The sensor boom at the bow of our survey boat needs a support partway along, and the camera needs a seat beside it. One piece should do both.

It stands on a round aluminium cross tube, 20 mm in diameter, that runs from side to side. With the tube's axis and the boat's centre line as datum:
- the boom, a 30 mm square aluminium tube, crosses on the centre line with its underside 77 mm up
- the camera's round aluminium shelf, 122 mm across, is centred 128 mm to port with its underside 75 mm up

The boom presses down with up to 125 N here, and the camera with up to 10 N. All joints are permanent and the finished frame is coated. Spray and occasional waves reach it. Fifty a year.

All the joints lie in one upright plane, so a flat plate can make them. It is 6 mm 5052-H32, laser-cut and welded to its neighbours.

The boom sits in a 30.4 mm wide notch, which places it for welding. Its cheeks rise 21 mm beside the tube. The thinnest section is the 12 mm bridge under the notch. With the inner edges of the feet 188 mm apart, 125 N gives about 5.7 N m there; divided by 144 mm³, that is 39 MPa. The softened zone beside a weld yields at about 65 MPa.

The plate stands on two feet, with the middle cut away. The starboard foot is 26 mm wide. The port one is 68 mm wide and lies straight under the camera's centre, so the camera's weight goes down into the cross tube. Above it, a level edge carries the shelf.

The part in CadQuery (millimetres):

```python
"""Arch. Stands on the cross bar; it carries the boom in a notch, and the camera's shelf.

Drawn lying flat: x runs to port from the boat's centre line, y is the boat's height, with the cross bar's axis at y = 250, and z runs through the plate's thickness."""

import cadquery as cq

THICK_PLATE = 6
CROSS_BAR_D = 20
CROSS_BAR_Z = 250
BOOM = (30, 30, 3)
BOOM_Z = 342
BOOM_UNDER = BOOM_Z - BOOM[1] / 2
SHELF_Z = 325

sole, notch = CROSS_BAR_Z + CROSS_BAR_D / 2, BOOM[0] / 2 + 0.2
arch = (
    cq.Workplane("XY")
    .polyline([(-138, sole), (-112, sole), (-88, 310), (-notch, BOOM_UNDER - 12), (notch, BOOM_UNDER - 12), (54, 304), (76, sole), (144, sole), (144, SHELF_Z), (62, SHELF_Z),
               (notch, BOOM_Z + 6), (notch, BOOM_UNDER), (-notch, BOOM_UNDER), (-notch, BOOM_Z + 6), (-102, 332)])
    .close()
    .extrude(THICK_PLATE)
)

result = arch
```
